Between two ribs near the middle of a drone's wing, the thin plastic skins need support ahead of the spar, or the leading edge dents when handled.

- Ribs stand 64 mm apart.
- Datum: the inside of the leading edge, on the chord line. The spar, a 30 mm tube, begins 96 mm aft.
- The skins' inner faces lie at −8 and +22 mm at 27 mm aft, −8 and +29 at 58 mm aft, and −6 and +32 at 96 mm aft. The curve between is smooth.
- Upper and lower skin, 1.1 mm thick, meet at the leading edge and need backing there for their glued seam.
- Air load is about 10 N over the whole piece.
- Every gram counts.
- The same piece must serve port and starboard: 80 a year.

With only 10 N to carry, stiffness per gram decides, so the core is rigid closed-cell foam. It has one section along its whole 64 mm, which lets a router cut it from a slab in one set-up, and lets the same piece serve both sides.

The outline stands 0.18 mm inside the skins for the glue and ends just ahead of the spar. The solid nose backs the seam.

A window of 62 × 20 mm runs through from rib to rib and takes out weight. It never opens toward a skin, so both skins are backed over their full area. The thinnest foam round it is about 4 mm. Its R9 corners admit a stout cutter for the 64 mm depth.

CAD program (CadQuery, mm):

```python
"""Nose core. From rib to rib, ahead of the spar.

The origin lies on the chord line at the wing's trailing edge, 281 mm aft of the brief's datum: x forward, y up, z along the span.
"""

import math
import cadquery as cq

BOND, SKIN_BOND = 0.1, 0.18  # glue lines: on an exact face, and on the free side or trimmed edge of a formed skin
SIDES = (1, -1)
WING_BOLT_Y = 76
INCIDENCE = 2
WING_SLOPE = math.tan(math.radians(INCIDENCE))
WING_WEDGE = 0.265
CHORD = 281
BOLT_RIB_W = 20
SPAR_X = 170
SPAR_D = 30
EYE_T = 4


def steps(start, end, count):
    return [start + (end - start) * k / (count - 1) for k in range(count)]


def nose_rounding(u, reach, power):
    return 1 - (1 - min(math.sqrt(u) / reach, 1)) ** power


def wing_foil(u, face):
    """Height over the chord line, in chords, at u from the leading edge; face: 1 upper, -1 lower."""
    lower = -WING_SLOPE * (1 - u) * nose_rounding(u, 0.55, 3)
    thickness = WING_WEDGE * (1 - u) * nose_rounding(u, 0.85, 1.3)
    return lower + thickness * (face > 0)


def foil_line(foil, chord, face, grow, aft=0):
    """One face from the leading edge back to x = aft, grown outward from the skin's inside; x counts from the trailing edge."""
    def point(root):
        return cq.Vector(chord * (1 - root ** 2), chord * foil(root ** 2, face))

    points = [cq.Vector(chord + grow, 0)]
    for root in steps(0, math.sqrt(1 - aft / chord), 19)[1:]:
        way = (point(root + 0.002) - point(root - 0.002)).normalized()
        points.append(point(root) + cq.Vector(way.y, -way.x) * (face * grow))
    points[-1] = point(root) + cq.Vector(0, -face * grow / way.x)
    return points


def foil_z(foil, chord, x, face):
    return chord * foil(1 - x / chord, face)


def camber_z(chord, x):
    return sum(foil_z(wing_foil, chord, x, face) for face in SIDES) / 2


NOSE_CORE_W = WING_BOLT_Y - BOLT_RIB_W / 2 - EYE_T / 2

upper, lower = (foil_line(wing_foil, CHORD, face, -SKIN_BOND, SPAR_X + SPAR_D / 2 + BOND) for face in SIDES)

core = (
    cq.Workplane("XY")
    .spline(upper, parameters=list(range(len(upper))))
    .lineTo(lower[-1].x, lower[-1].y)
    .spline(lower[::-1], parameters=list(range(len(lower))))
    .close()
    .extrude(NOSE_CORE_W)
)

window = (
    cq.Workplane("XY", origin=(CHORD - 58, camber_z(CHORD, CHORD - 58) - 1, 0))
    .rect(62, 20)
    .extrude(NOSE_CORE_W)
    .edges("|Z")
    .fillet(9)
)

result = core.cut(window)
```
